Under the mesh of an electronic drum pad, a piezo disc needs a firm base that cannot be set wrongly at the bench. The base is carried by two plastic posts, 8 mm across and 40.8 mm apart, each taking a 2.9 mm thread-forming screw with a 5.5 mm head. Midway between them a 20 mm disc of foam tape is stuck on, and it carries the 27 mm piezo. A hard stroke can send up to 100 N through the sensor's foam. The pad is used indoors, and 60,000 are built a year.

Treated as a beam on its two posts, the plate sees 100 N x 40.8 mm / 4, about 1 N m. In 1.5 mm steel, 22 mm wide at the middle, that gives some 125 MPa, which mild strip bears without a lasting bend.

The outline follows the load: a rhombus, widest under the tape, where it leaves 1 mm all round, and tapering to ears of 5 mm radius at the screws. The holes are 3.4 mm, which leaves the screws some play for moulding tolerance. The 3.3 mm of metal round each hole is over twice the thickness, so it does not distort in the die.

It is flat, so one stroke of a compound die pierces and blanks it, and tumbling takes off the burr. Galvanised strip (DX51D) needs no later plating for indoor use.

The model, in CadQuery:

```python
"""Sensor plate."""

from math import asin, cos, radians, sin
import cadquery as cq

RIB_PITCH = 18
POST_R = 66
POST_Y = POST_R * sin(radians(RIB_PITCH))
PLATE_T, SCREW_HOLE_D, EAR_R = 1.5, 3.4, 5
TAPE_D = 20


def both_sides(x, y):
    return [(x, y), (x, -y)]


def rhombus(r, tip_r, tip_y):
    """The corners of a rhombus round a circle r and two smaller ones at +-tip_y."""
    flank = asin((r - tip_r) / tip_y)
    return [(r / cos(flank), 0), (0, r / sin(flank)), (-r / cos(flank), 0), (0, -r / sin(flank))]


SENSOR_PLATE = rhombus(TAPE_D / 2 + 1, EAR_R, POST_Y)

plate = (
    cq.Workplane("XY")
    .polyline(SENSOR_PLATE)
    .close()
    .extrude(PLATE_T)
    .edges("|Z")
    .edges("<X or >X")
    .fillet(TAPE_D / 2 + 1)
    .edges("|Z")
    .edges("<Y or >Y")
    .fillet(EAR_R)
    .faces(">Z")
    .workplane(origin=(0, 0, 0))
    .pushPoints(both_sides(0, POST_Y))
    .hole(SCREW_HOLE_D)
)

result = plate
```
